Please close the back of a toy robot's right arm. The front shell exists; yours meets it on the plane y = 0. From the shoulder's centre, x is outward, y back and z up.

Three screws, 2.6 x 8 with 5 mm heads, go in from behind. Two enter the front shell's 5.5 mm bosses at (x 17.5, z -17) and (28.4, -46.4), which stand 0.8 mm past the joint plane. The third, at (0, 0), holds a cap on the front, whose boss ends on that plane. Each needs 6.5 mm of thread. The hand's tab, 8.6 mm wide and 4.4 mm thick, lies in the front shell round the lower boss, with its back on the joint plane; yours shuts it in.

The shoulder's axis rises outward at 15 degrees. The front shell carries half a hollow peg on it, 13 mm outside and 8.6 mm inside, with a 19 mm flange from 10.65 to 13.15 mm inboard and a grooved 6 mm stub beyond for a 6 x 2 O-ring, whose friction holds the arm up. Yours completes it. The torso's flat seat is 7 mm inboard.

A 70 N test pull acts outward at (31.4, -55.3). The yearly need is 60,000.

This half does two jobs: it closes the arm, with the hand's tab inside, and it carries half of the shoulder's load. The pull makes 3.7 N m at the peg's root, 53.5 mm above the wrist. With both halves working, the 13 mm peg sees 21 MPa nominal, so I match the front's section exactly, with flange and stub. Two ribs run from the peg's root across the shoulder and spread the load.

I mould it in ABS with 1.5 mm walls. The shoulder is rounded and reaches 14 mm back; upper arm and forearm are padded shapes with ribs behind their creases.

The screws sit in wells 5.5 mm wide, open to the back so that a driver reaches them. Each well has a 1.5 mm floor, which leaves 6.5 mm of an 8 mm screw for the thread. At the two arm screws the floor starts 0.8 mm in, and the recess in front of it takes the front shell's boss. That lines up the halves and keeps them from sliding on each other under the pull.

The flank next to the torso is flat. It is 0.05 mm off the seat at the joint plane, and its 1 degree of draft widens that gap toward the back.

The model, in FreeCAD:

```python
"""Right arm rear. It is drawn with x outward and mirrored at the end, so in the result outward is -x."""

import math
import FreeCAD as App
import Part
from FreeCAD import Vector

WALL = 1.5
DRAFT = 1
PIN_DRAFT = 0.6  # on bosses, wells and ribs
GAP = 0.15  # round a piece that lies in an opening
RIB = 1.2
REACH = 120  # past the outside of any piece
CLEAR_D = 2.9
BOSS_D = 5.5
WELL_D = 5.5
WELL_WALL = 1.1
SHOULDER_TILT = 15
SHOULDER_R, SHOULDER_SEAT, SHOULDER_BACK = 13.8, 7, 14
SEAT_T = 3.5
PEG_D, PEG_WALL, PEG_FLANGE_D, PEG_FLANGE_T = 13, 2.2, 19, 2.5
RING_D = 6
RING_GROOVE = 2.6
PEG_RIBS = [(9, -6), (13, 6)]  # from the peg's root across the shoulder to these points
STUB_LIP_D, STUB_LIP_T = 7.6, 1.1
UPPER_ARM = [(17.6, 9.5), (1.3, -14.3), (13, -35.7), (26, -29), (29.6, -17)]
UPPER_ARM_CREST, UPPER_ARM_DEPTH = (16.5, -20), 9.6
FOREARM = [(35.8, -14.3), (12.3, -34.3), (13, -42), (21.5, -58.4), (40.3, -52), (40.2, -37)]
FOREARM_CREST, FOREARM_DEPTH = (28, -42), 11.5
ARM_CORNER_R = 3.2
ARM_CROWN = [(0, 1), (0.3, 0.985), (0.58, 0.94), (0.8, 0.86), (0.94, 0.74), (1, 0.56)]  # share of the depth, scale of the outline
ARM_SCREWS = [(17.5, -17), (28.4, -46.4)]
ARM_SPIGOT = 0.8  # the bosses enter the rear half
ARM_RIBS = [((3, -13.3), (13.2, 0.5)), ((13, -34.6), (26.6, -23.8))]  # behind the creases
PEG_END = SHOULDER_SEAT + SEAT_T + GAP + PEG_FLANGE_T  # from the middle of the shoulder
ORIGIN = Vector(0, 0, 0)
BEHIND = Vector(0, 1, 0)


def slope(degrees):
    return math.tan(math.radians(degrees))


def post(at, length, d, draft=PIN_DRAFT):
    """A round post or hole of diameter d at its start, which widens by its draft."""
    if not draft:
        return Part.makeCylinder(d / 2, length, at, BEHIND)
    return Part.makeCone(d / 2, d / 2 + length * slope(draft), length, at, BEHIND)


def rib(at, length, wide, thick, across=Vector(1, 0, 0), draft=PIN_DRAFT):
    """A rib or slot, wide x thick at its start, which thickens by its draft."""
    more = 2 * length * slope(draft)
    along = Vector(across).normalize()
    through = BEHIND.cross(along)
    sections = []
    for height, grown in ((0, 0), (length, more)):
        c = at + BEHIND * height
        u = along * ((wide + grown) / 2)
        v = through * ((thick + grown) / 2)
        sections.append(Part.makePolygon([c - u - v, c + u - v, c + u + v, c - u + v, c - u - v]))
    return Part.makeLoft(sections, True, True)


def profile(points):
    """A face in the XZ plane."""
    corners = [Vector(x, 0, z) for x, z in points]
    return Part.Face(Part.makePolygon(corners + corners[:1]))


def rounded_outline(points, radius, grow=0):
    corners = [Vector(x, 0, z) for x, z in points]
    r = radius + grow
    arcs = []
    for before, corner, after in zip(corners[-1:] + corners[:-1], corners, corners[1:] + corners[:1]):
        a = (before - corner).normalize()
        b = (after - corner).normalize()
        half = a.getAngle(b) / 2
        middle = (a + b).normalize()
        centre = corner + middle * (radius / math.sin(half))
        reach = radius / math.tan(half)
        start = centre + (corner + a * reach - centre) * (r / radius)
        end = centre + (corner + b * reach - centre) * (r / radius)
        arcs.append((start, centre - middle * r, end))
    edges = []
    for arc, following in zip(arcs, arcs[1:] + arcs[:1]):
        edges.append(Part.Arc(*arc).toShape())
        edges.append(Part.LineSegment(arc[2], following[0]).toShape())
    return Part.Wire(edges)


def clipped(shapes, form):
    """Bosses and ribs, ended inside the wall that they stand on."""
    return shapes[0].fuse(shapes[1:]).common(form)


def well_tubes(spots):
    return [post(at, REACH / 2, WELL_D + 2 * WELL_WALL) for at in spots]


def well_holes(spots):
    """Room for a screw's head and driver, and the hole in the well's floor."""
    heads = [post(at + BEHIND * WALL, REACH / 2, WELL_D) for at in spots]
    return heads + [post(at, 2 * WALL, CLEAR_D, 0) for at in spots]


def pillow(corners, crest, depth, inset):
    """Half of an arm's segment: its outline at the seam, shrinking toward the crest."""
    outline = rounded_outline(corners, ARM_CORNER_R, -inset)
    sections = []
    for share, size in ARM_CROWN:
        section = outline.copy()
        section.scale(size, Vector(crest[0], 0, crest[1]))
        section.translate(BEHIND * (share * (depth - inset)))
        sections.append(section)
    return Part.makeLoft(sections, True, False, False, 8)


def on_arm_axis(shape):
    return shape.rotated(ORIGIN, BEHIND, -SHOULDER_TILT)


def arm_form(inset):
    r, flat = SHOULDER_R - inset, SHOULDER_SEAT - 0.05 - inset
    start, end = Vector(-r, 0, 0), Vector(0, SHOULDER_BACK - inset, 0)
    chord = end - start
    bulge = Vector(-chord.y, chord.x, 0).normalize() * (0.27 * r)
    dome = Part.Face(Part.Wire([
        Part.Arc(start, (start + end) * 0.5 + bulge, end).toShape(),
        Part.LineSegment(end, ORIGIN).toShape(),
        Part.LineSegment(ORIGIN, start).toShape(),
    ]))
    form = dome.revolve(ORIGIN, BEHIND, 360)
    form = form.fuse(pillow(UPPER_ARM, UPPER_ARM_CREST, UPPER_ARM_DEPTH, inset))
    form = form.fuse(pillow(FOREARM, FOREARM_CREST, FOREARM_DEPTH, inset))
    seat = profile([(-flat, -20), (-flat, 20), (-20, 20), (-20, -20)])
    return form.cut(on_arm_axis(seat.extrude(Vector(20 * slope(DRAFT), 20, 0))))


def arm_peg():
    """Half of the shoulder's peg: journal, flange with a lead-in, and the stub that carries the friction ring."""
    r, flange, stub, lip = PEG_D / 2, PEG_FLANGE_D / 2, RING_D / 2, STUB_LIP_D / 2
    flat, face, groove = 0.05 - SHOULDER_SEAT, PEG_FLANGE_T - PEG_END, -PEG_END - RING_GROOVE
    peg = profile([
        (flat + 0.5, 0), (flat + 0.5, r + 0.4), (flat + 0.1, r + 0.4), (flat - 0.3, r), (face + 0.4, r), (face, r + 0.4), (face - 0.06, flange - 0.7),
        (face - 0.5, flange), (0.15 - PEG_END, flange), (-PEG_END, stub), (groove, stub), (groove - 0.05, lip), (groove - 0.5, lip),
        (groove - STUB_LIP_T, stub - 0.2), (groove - STUB_LIP_T - 0.1, 0),
    ])
    return on_arm_axis(peg.revolve(ORIGIN, Vector(-1, 0, 0), 180))


def peg_core():
    """The hollow of the peg, which opens into the shoulder."""
    r, end, start = PEG_D / 2 - PEG_WALL, PEG_FLANGE_T - PEG_END, WALL + 0.4 - SHOULDER_SEAT
    core = profile([(start, 0), (start - 0.1, r), (end + 0.6, r), (end + 0.1, r - 0.5), (end, 0)])
    return on_arm_axis(core.revolve(ORIGIN, Vector(1, 0, 0), 360))


def arm_joins():
    return [Vector(x, ARM_SPIGOT, z) for x, z in ARM_SCREWS]


def arm_half():
    mid_wall = arm_form(WALL / 2)
    arm = arm_form(0).cut(arm_form(WALL))
    creases = [(Vector(x0, 0, z0), Vector(x1, 0, z1)) for (x0, z0), (x1, z1) in ARM_RIBS]
    arm = arm.fuse(clipped([rib((a + b) * 0.5, 10, (b - a).Length, WALL, b - a) for a, b in creases], mid_wall))
    roots = [on_arm_axis(rib(Vector((x - SHOULDER_SEAT) / 2, 0, z), SHOULDER_BACK, x + SHOULDER_SEAT, RIB)) for x, z in PEG_RIBS]
    arm = arm.fuse(clipped(roots, mid_wall))
    arm = arm.fuse(arm_peg())
    arm = arm.cut(peg_core())

    spots = [ORIGIN] + arm_joins()
    arm = arm.fuse(clipped(well_tubes([Vector(at.x, 0, at.z) for at in spots]), mid_wall))
    recesses = [post(Vector(at.x, 0, at.z), ARM_SPIGOT, BOSS_D + 0.2, 0) for at in arm_joins()]
    for hole in well_holes(spots) + recesses:
        arm = arm.cut(hole)

    # join the flat faces along the seam
    front = Part.makeBox(2 * REACH, REACH, 2 * REACH, Vector(-REACH, -REACH, -REACH))
    return arm.fuse(front).cut(front)


part = arm_half()

result = part.mirror(ORIGIN, Vector(1, 0, 0))
Part.show(result)
```
